Keep hose water out from under a removable cover on a field robot's nose. The cover's rim is the edge of a 2 mm sheet, and once screwed down it stops 2.8 mm above the flat, painted nose. Its outline is a hexagon. Measured across from the centreline and down the slope, the corners are at ±285, 30; ±348, 132; and ±260, 298. Pillars of 8.7 mm diameter stand 21 mm inside that outline, and the opening begins 36 mm inside it. The cover comes off often, and the seal has to stay on the robot and spring back each time. Ten are needed a year.

The rim's height is fixed, so the seal's thickness sets the squeeze. Closed-cell foam 4 mm thick is pressed to 2.8, or by 30%, which seals without much force on the cover. Closed cells don't soak up water as open ones would.

The band is 12 mm wide, far more than the 2 mm rim needs, so that it has a broad base to stick to the nose. It reaches 1 mm outside the rim and 11 mm inside. The rim still lands on foam if the frame is laid slightly off, and 5.6 mm stay free to the pillars.

I cut the frame in one piece by laser. Strips would leave joints at six corners, and each could leak. At ten a year a cutting die isn't worth making. The corners are rounded by 2 mm, so that they don't tear or lift.

CAD program (CadQuery, mm):

```python
"""Nose gasket."""

import cadquery as cq

NOSE_COVER = [(-285, 30), (285, 30), (348, 132), (260, 298), (-260, 298), (-348, 132)]  # across, down the nose
GASKET_T = 4
GASKET_W = 12
GASKET_PROUD = 1


outline = NOSE_COVER
width = GASKET_W

opening = (
    cq.Workplane("XY")
    .polyline(outline)
    .close()
    .offset2D(GASKET_PROUD - width, "intersection")
    .extrude(GASKET_T)
)

foam = (
    cq.Workplane("XY")
    .polyline(outline)
    .close()
    .offset2D(GASKET_PROUD, "intersection")
    .extrude(GASKET_T)
    .cut(opening)
    .edges("|Z")
    .fillet(2)
)

result = foam
```
